At the undriven end of each track on a small crawler, a free wheel guides the belt. Its inner face is the datum.

- Track: 52 mm wide, 3 mm belt, 3.5 mm cleats, 11 mm holes in mid-width every 25 mm. Its pitch line must run at 47.75 mm radius, and its middle 16 mm outboard of the datum.
- Axle: 8 mm shoulder in two flanged bushes, 12.04 mm outside, 12 mm long, flanges 16 x 2 mm. The outer bush's flange starts at 24.5 mm.
- The axle's 13 mm head ends at 32.5 mm. A sealing cap 22 mm across and 7 mm deep must cover it; a plate lies at 37 mm.
- A V-ring, 16 mm inside and 4.5 mm wide when fitted, wipes a fixed face 3 mm inboard.
- A 4 mm key must reach a bolt 28 mm off the axis through the wheel.
- 250 N radial; mud and gravel.
- 300 a year.

HDPE sheds mud, runs quietly against rubber and mills quickly from plate. At 300 a year that avoids a mould.

The drum is 92.5 mm across: with half the 3 mm belt this gives the 47.75 mm pitch radius. Twelve spikes match the 25 mm pitch on a 300 mm pitch circumference. At 5 mm high they pass through the belt but stay below the cleats' tops.

The web is 24.5 mm thick, which sets the distance between the bush flanges. Its 11.95 mm bore holds the bushes 0.09 mm tight. The outer bush takes 182 N of the load, or 1.9 MPa.

Six 8 mm spokes leave windows between 21 and 37 mm radius, where the key passes at 28 mm. A boss in the outer dish seats the sealing cap at 28 mm, so it ends at 35 mm, 2 mm short of the plate. A 1.5 mm groove in the inner face gives the V-ring its 4.5 mm width.

The part in CadQuery (millimetres):

```python
"""Idler wheel. A boss in its dish takes the dust cap, and a groove in its inner face the V-ring."""

import math
import cadquery as cq

LEAD_IN = 0.5
WIDTH = 241
TRACK_W = 52
WHEEL_D = 92.5
TRACK_X = (WIDTH - TRACK_W) / 2
HULL_W = 127
WALL_X = HULL_W / 2
WHEEL_W, SPIKES, SPIKE_H, SPIKE_W, SPIKE_ROOT, SPIKE_TIP, SPIKE_FILLET = 32, 12, 5, 6, 6, 4, 2.1
SPOKES, SPOKE_W, NAVE_D, RIM_BORE, WINDOW_R = 6, 8, 42, 76, 4.5
WHEEL_X = TRACK_X - WHEEL_W / 2  # the inner face
AXLE_D, AXLE_L, THRUST_T, IDLER_PLAY = 8, 30, 0.5, 1
IDLER_BUSH = dict(bore=AXLE_D, outside=12, length=12, flange=16)
BUSH_FLANGE_T = 2
IDLER_BORE = IDLER_BUSH["outside"] - 0.05  # 0.09 tight on the bushes, whose flanges are captive between shim and axle head
IDLER_WEB = AXLE_L - THRUST_T - 2 * BUSH_FLANGE_T - IDLER_PLAY
SLIDE_T = 12
V_RING_D = IDLER_BUSH["flange"]
V_RING_W = 4.5
V_GROOVE_D = 26
V_GROOVE_DEPTH = V_RING_W - (WHEEL_X - WALL_X - SLIDE_T)
DUST_CAP_D = 22
DUST_CAP_SEAT = 28
IDLER_BOSS_D, IDLER_ROOM_D = 30, 20


def turned(points):
    """A ring about the z axis, from its (radius, z) profile."""
    return cq.Workplane("XZ").polyline(points).close().revolve(360, (0, 0, 0), (0, 1, 0))


def spike_ring():
    rim, tip = WHEEL_D / 2, WHEEL_D / 2 + SPIKE_H
    base = cq.Workplane("XY", origin=(0, 0, (WHEEL_W - SPIKE_W) / 2))
    spike = (
        base.polyline([(rim - 1, -SPIKE_ROOT / 2), (tip, -SPIKE_TIP / 2), (tip, SPIKE_TIP / 2), (rim - 1, SPIKE_ROOT / 2)])
        .close()
        .extrude(SPIKE_W)
    )
    ring = base.circle(rim).extrude(SPIKE_W)
    for i in range(SPIKES):
        ring = ring.union(spike.rotate((0, 0, 0), (0, 0, 1), i * 360 / SPIKES))
    ring = ring.edges("|Z").filter(lambda e: math.hypot(e.Center().x, e.Center().y) < rim + 1).fillet(SPIKE_FILLET)
    ring = ring.edges("|Z").filter(lambda e: math.hypot(e.Center().x, e.Center().y) > tip - 1).fillet(1)
    return ring.cut(base.circle(RIM_BORE / 2 + 1).extrude(SPIKE_W))


def spoke_windows(web):
    windows = cq.Workplane("XY").circle(RIM_BORE / 2 - 1).circle(NAVE_D / 2).extrude(web)
    spoke = cq.Workplane("XY").box(RIM_BORE / 2, SPOKE_W, web, centered=(False, True, False))
    for i in range(SPOKES):
        windows = windows.cut(spoke.rotate((0, 0, 0), (0, 0, 1), i * 360 / SPOKES))
    return windows.edges("|Z").fillet(WINDOW_R)


def wheel(web, bore):
    """A spoked drum with a row of spikes; its inner face lies on z = 0, and its outer face is dished down to the web."""
    r_bore, r_dish, r_rim = bore / 2, RIM_BORE / 2, WHEEL_D / 2
    drum = turned([
        (r_bore, LEAD_IN),
        (r_bore + LEAD_IN, 0),
        (r_rim - LEAD_IN, 0),
        (r_rim, LEAD_IN),
        (r_rim, WHEEL_W - LEAD_IN),
        (r_rim - LEAD_IN, WHEEL_W),
        (r_dish + LEAD_IN, WHEEL_W),
        (r_dish, WHEEL_W - LEAD_IN),
        (r_dish, web),
        (r_bore + LEAD_IN, web),
        (r_bore, web - LEAD_IN),
    ])
    return drum.union(spike_ring()).cut(spoke_windows(web))


boss = turned([
    (IDLER_ROOM_D / 2, IDLER_WEB),
    (IDLER_BOSS_D / 2, IDLER_WEB),
    (IDLER_BOSS_D / 2, WHEEL_W - LEAD_IN),
    (IDLER_BOSS_D / 2 - LEAD_IN, WHEEL_W),
    (DUST_CAP_D / 2 + LEAD_IN, WHEEL_W),
    (DUST_CAP_D / 2, WHEEL_W - LEAD_IN),
    (DUST_CAP_D / 2, DUST_CAP_SEAT),
    (IDLER_ROOM_D / 2, DUST_CAP_SEAT),
])
v_groove = cq.Workplane("XY").circle(V_GROOVE_D / 2).circle(V_RING_D / 2).extrude(V_GROOVE_DEPTH)

result = wheel(IDLER_WEB, IDLER_BORE).union(boss).cut(v_groove)
```
